- A frame with four reflective balls, worn on a patient's forehead, by which an infrared camera follows the head.
- Balls: 11.5 mm, bought, each with a sprung socket for a 4 mm post, 6.5 mm deep, and a flat that needs a seat.
- The camera tells the balls apart by their distances: all six must differ by at least 4 mm, and none may be under 45 mm. It also follows a frame on the coil and one on a pointer, so no three balls may form a triangle that is found on those.
- It is bonded to an upright polypropylene plate on the head band, 36 mm wide and 25 mm high. The balls should stand above the plate's lower edge, clear of the eyes, and face forward.
- It must be light enough not to drag the band, and must not flex as the patient breathes or talks.
- 50 a year, indoors, wiped clean.

The pattern comes first. With balls at (-38, 10), (34, 38), (-30, 60) and (42, -20) mm the distances are 50.6, 58.5, 67.7, 77.3, 85.4 and 107.6 mm. The closest two differ by 7.9, about twice what the camera asks. Each triangle differs from every one on the coil's and the pointer's frames by at least 7 mm on one side.

An irregular star with posts is awkward to mill and too rare to mould, so it is printed in nylon powder. PA12 is light and takes paint.

A 30 mm disc in the middle carries an arm to each ball, 9 mm wide and 4 mm thick: short, flat and stiff. Under each ball a 7 mm boss lifts it 5 mm off the arm, so the arm hides less of it when seen aslant. The boss's top is the seat for the flat, and the 4 mm post goes on from there.

A tongue 24 mm wide runs down over the band's plate and overlaps it by 23 mm, which gives the glue about 550 mm². Ordinary glue peels off polypropylene, however large the area, so the plate gets a polyolefin primer and then toughened cyanoacrylate, and the tongue's back is left unpainted.

The part in build123d (millimetres):

```python
"""Head marker. The origin is the middle of the disc's back, 37 above the lower edge of the band's plate; y runs up and z forward."""

import math
from functools import cache
from build123d import *

MARKER_T = 4
MARKER_ARM = 9
MARKER_POST = (4, 6, 5)
MARKERS = {"coil": [(-42, 18), (38, 28), (46, -22), (-28, -25)], "head": [(-38, 10), (34, 38), (-30, 60), (42, -20)],
           "pointer": [(8, 66), (-30, 34), (46, 22), (-34, -32)]}  # on each frame the six distances differ by 4 or more, and no triangle comes twice
HEAD_BAND = (170, 25, 2)
UP, DOWN = (Align.CENTER, Align.CENTER, Align.MIN), (Align.CENTER, Align.CENTER, Align.MAX)


def frame(origin, x, z):
    return Plane(origin, x_dir=x, z_dir=z).location


def edges_through(points, closed):
    """Straights through (x, y) points; a third number rounds that corner, or chamfers it if it is negative."""
    spots, edges, corners = [Vector(*p[:2]) for p in points], [], []
    for k, p in enumerate(points):
        size, at = p[2] if len(p) > 2 else 0, spots[k]
        if not size:
            corners.append((at, at, None))
            continue
        back, on = (spots[k - 1] - at).normalized(), (spots[(k + 1) % len(spots)] - at).normalized()
        half = math.radians(back.get_angle(on)) / 2
        leg = size / math.tan(half) if size > 0 else -size
        a, b = at + back * leg, at + on * leg
        crown = at + (back + on).normalized() * (size / math.sin(half) - size)
        corners.append((a, b, Edge.make_three_point_arc(a, crown, b) if size > 0 else Edge.make_line(a, b)))
    for k, (_, leaves, edge) in enumerate(corners):
        edges += [edge] if edge else []
        arrives = corners[(k + 1) % len(corners)][0]
        if (closed or k < len(corners) - 1) and (arrives - leaves).length > 1e-6:
            edges.append(Edge.make_line(leaves, arrives))
    return edges


def outline(points, plane=Plane.XY):
    """A face through those points, looking along the plane's z."""
    face = Face(Wire(edges_through(points, True)))
    return plane * (face if face.normal_at().Z > 0 else Face(Wire(edges_through(points[::-1], True))))


def box_plan(x0, x1, y0, y1, r=0):
    return [(x0, y0, r), (x1, y0, r), (x1, y1, r), (x0, y1, r)]


def marker_balls(kind):
    return [Pos(x, y, MARKER_T + MARKER_POST[2]) for x, y in MARKERS[kind]]


@cache
def marker_frame(kind):
    """An arm and a post for each ball."""
    with BuildPart() as star:
        with BuildSketch():
            Circle(15)
            for x, y in MARKERS[kind]:
                SlotCenterPoint((x / 2, y / 2), (x, y), MARKER_ARM)
        extrude(amount=MARKER_T)
        with Locations(*marker_balls(kind)):
            Cylinder(MARKER_ARM / 2 - 1, MARKER_POST[2], align=DOWN)
            Cylinder(MARKER_POST[0] / 2, MARKER_POST[1], align=UP)
    return star.part


HEAD_MARKER = frame((0, -HEAD_BAND[0] / 2 - 6, HEAD_BAND[1] + 12), (1, 0, 0), (0, -1, 0))


@cache
def make_head_marker():
    with BuildPart() as marker:
        add(marker_frame("head"))
        extrude(outline(box_plan(-12, 12, 2 - HEAD_MARKER.position.Z, 0, 3)), MARKER_T)  # tongue, glued on the band's plate
    return marker.part


result = make_head_marker()
```
